- Links the two swinging legs of a toy robot, so that one goes back as the other goes forward.
- Datum: its vertical pivot axis, at mid-thickness.
- Pivot: two horizontal webs in the pelvis, 4.6 mm apart and 1.5 mm thick, each with a 4.1 mm hole. The pelvis is split at the pivot axis, through webs and holes, and its front and back halves close round the pivot.
- Legs: at 55 mm to either side, an upright plate 4 mm thick has a slot 4.5 mm wide fore and aft and 5.6 mm high. The slots move 2.5 mm fore and aft, in opposite directions, while the plates tilt 10°.
- Room: between 18 and 50 mm out, it passes openings 5.2 mm high that reach 6.4 mm in front of the axis.
- Load: 30 N fore and aft at each slot, both the same way, when the body is pushed.
- Dry, indoors; 50,000 a year.

The slots tilt as well as move, so each end is a 4.4 mm ball, with 0.1 mm of play. Beside the ball the arm narrows to about 3 mm and stays clear of the tilted slot.

The plate is 4 mm thick, for the 4.6 mm between the webs. Stub pins of 4 mm reach 4.5 mm from the middle, right through both webs.

Bending grows toward the pivot, so the arm deepens from 3 mm at its tip to 13 mm at the middle. At 25 mm out it is 9.6 mm deep: 30 x 30 / (4 x 9.6² / 6) = 15 MPa. At the pivot it is 30 x 55 / (4 x 13² / 6) = 15 MPa. The swing is asin(2.5 / 55) = 2.6°, and the tapered arm stays inside the openings.

Injection-moulded PA6-GF30 gives stiff arms with balls and pins in one piece. The mould parts at mid-thickness, through both balls.

CAD program (build123d, mm):

```python
"""Rocker. Sends one leg back as the other goes forward, and so holds the body upright; it turns about z."""

from math import atan2, hypot, radians, tan
from build123d import *

DRAFT = 0.7


def both(half):
    """A whole outline from its +x half, which runs upward."""
    return [*half, *((-p[0], *p[1:]) for p in reversed(half) if p[0])]


LEG_X = 55
ROCKER_THICK = 4
BALL_D = 4.4
ROCKER_ARM = [(5, 6.5), (25, 4.8), (45, 2.9), (LEG_X - 1, 1.5)]


def contour(points, grow=0, z=0):
    """A closed wire through corners (x, y) or (x, y, radius), moved outward by grow."""
    if sum(a[0] * b[1] - b[0] * a[1] for a, b in zip(points, points[1:] + points[:1])) < 0:
        points = points[::-1]
    spots, corners = [Vector(p[0], p[1], z) for p in points], []
    for k, here in enumerate(spots):
        a, b = (here - spots[k - 1]).normalized(), (spots[(k + 1) % len(spots)] - here).normalized()
        turn = atan2(a.cross(b).Z, a.dot(b))
        at = here + Vector(a.Y + b.Y, -a.X - b.X) * (grow / (1 + a.dot(b)))
        if len(points[k]) > 2 and points[k][2]:
            r = max(points[k][2] + (grow if turn > 0 else -grow), 0.2)
            run = r * tan(abs(turn) / 2)
            corners.append((at - a * run, at + (b - a).normalized() * (hypot(r, run) - r), at + b * run))
        else:
            corners.append((at,))
    edges = []
    for this, following in zip(corners, corners[1:] + corners[:1]):
        if len(this) == 3:
            edges.append(Edge.make_three_point_arc(*this))
        edges.append(Edge.make_line(this[-1], following[0]))
    return Wire(edges)


def stack(points, *levels):
    """A solid through one outline at several (z, grow)."""
    return Solid.make_loft([contour(points, grow, z) for z, grow in levels], ruled=True)


def pin(x, y, d, z0, z1, draft=DRAFT):
    """A round post of diameter d at z0, which narrows toward z1; a negative draft widens it."""
    at, high = Plane((x, y, z0), x_dir=(0.6, 0.8, 0), z_dir=(0, 0, z1 - z0)), abs(z1 - z0)
    return Solid.make_cone(d / 2, d / 2 - high * tan(radians(draft)), high, at) if draft else Solid.make_cylinder(d / 2, high, at)


outline = both([*((x, -y) for x, y in ROCKER_ARM), *reversed(ROCKER_ARM)])
with BuildPart() as rocker:
    add(stack(outline, (-ROCKER_THICK / 2, -0.04), (0, 0), (ROCKER_THICK / 2, -0.04)))
    add([pin(0, 0, 4, s, s * 4.5, 0) for s in (-1, 1)])
    with Locations((-LEG_X, 0), (LEG_X, 0)):
        Sphere(BALL_D / 2)

result = rocker.part
```
